- Carries one vacuum circuit, at −0.7 bar, along the side of a lifter's tilting head, from a push-in union to a hose coupling. Both grip a 10 mm outside diameter.
- Datum: the head's tilt axis. Sizes are rearward, then up.
- Start: 440, 205, heading forward and level. End: 80, −44, heading down and 9° forward.
- Clamps hold it at 405, 205; at 311, 179; and at 163, 105.
- The pipe's axis lies 10 mm out from a flat steel plate.
- A second pipe runs alongside underneath, 18 mm away between centres.
- Rain water and glass dust get sucked through.
- Knocks from panes and straps.
- 150 needed yearly.

Water passes through the bore, and a bore this narrow can't be coated. So the pipe is stainless 304, which also takes knocks that would flatten a hose. Stock tube of 10 x 1.5 mm suits both fittings and leaves a 7 mm bore.

The clamps sit on two straights, and the last leg has to point down to the hose. That makes three straights and two bends in one plane, of about 27° and 55°. Both have a radius of 25 mm on the centre line, two and a half diameters, so one bending tool makes them without a mandrel.

The straights are about 72, 277 and 104 mm long. The end ones leave the union and the coupling a true, round length to grip, well away from the bends. The tube is cut at about 490 mm, bent and deburred inside, with no welding. It stands 5 mm off the plate, so dirt washes out behind it.

The part in FreeCAD (millimetres):

```python
"""Upper pipe."""

from math import sin, tan
import FreeCAD as App
import Part
from FreeCAD import Vector

PIPE_D = 10
SIDE_PIPE_LINE = [(440, 196), (364, 196), (106, 66), (89, -45)]  # between the two pipes
SIDE_PIPE_R = 25
SIDE_PIPE_GAP = 18
SIDES = (-1, 1)


def trail(points, closed):
    """Lines through corners (x, y) or (x, y, radius), with an arc at each radius."""
    corners, n, marks = [Vector(*p[:2]) for p in points], len(points), []
    for k, (p, here) in enumerate(zip(points, corners)):
        if len(p) < 3 or not p[2]:
            marks.append([here])
            continue
        a, b = (corners[k - 1] - here).normalize(), (corners[(k + 1) % n] - here).normalize()
        half = a.getAngle(b) / 2
        marks.append([here + a * (p[2] / tan(half)), here + (a + b).normalize() * (p[2] / sin(half) - p[2]), here + b * (p[2] / tan(half))])
    edges = []
    for k, mark in enumerate(marks):
        if len(mark) == 3:
            edges.append(Part.Arc(*mark).toShape())
        if (closed or k < n - 1) and (marks[(k + 1) % n][0] - mark[-1]).Length > 1e-6:
            edges.append(Part.makeLine(mark[-1], marks[(k + 1) % n][0]))
    return Part.Wire(edges)


def beside(points, gap):
    """The open line that runs gap to the left of the given one, its bends concentric."""
    corners, out = [Vector(*p[:2]) for p in points], []
    ways = [(b - a).normalize() for a, b in zip(corners, corners[1:])]
    for p, here, a, b in zip(points, corners, ways[:1] + ways, ways + ways[-1:]):
        moved = here + Vector(0, 0, 1).cross(a + b) * (gap / (1 + a.dot(b)))
        out.append((moved.x, moved.y, p[2] - gap * (1 if a.cross(b).z > 0 else -1)) if len(p) > 2 else (moved.x, moved.y))
    return out


SIDE_PIPES = [beside(SIDE_PIPE_LINE, s * SIDE_PIPE_GAP / 2) for s in SIDES]
line = SIDE_PIPES[0]

path = trail([line[0], *((*p, SIDE_PIPE_R) for p in line[1:-1]), line[-1]], False)
start = Vector(*line[0])
way = Vector(*line[1]) - start
outer = Part.Wire([Part.makeCircle(PIPE_D / 2, start, way)])
inner = Part.Wire([Part.makeCircle(PIPE_D / 2 - 1.5, start, way)])
pipe = path.makePipeShell([outer], True, False).cut(path.makePipeShell([inner], True, False))

result = pipe
Part.show(result)
```
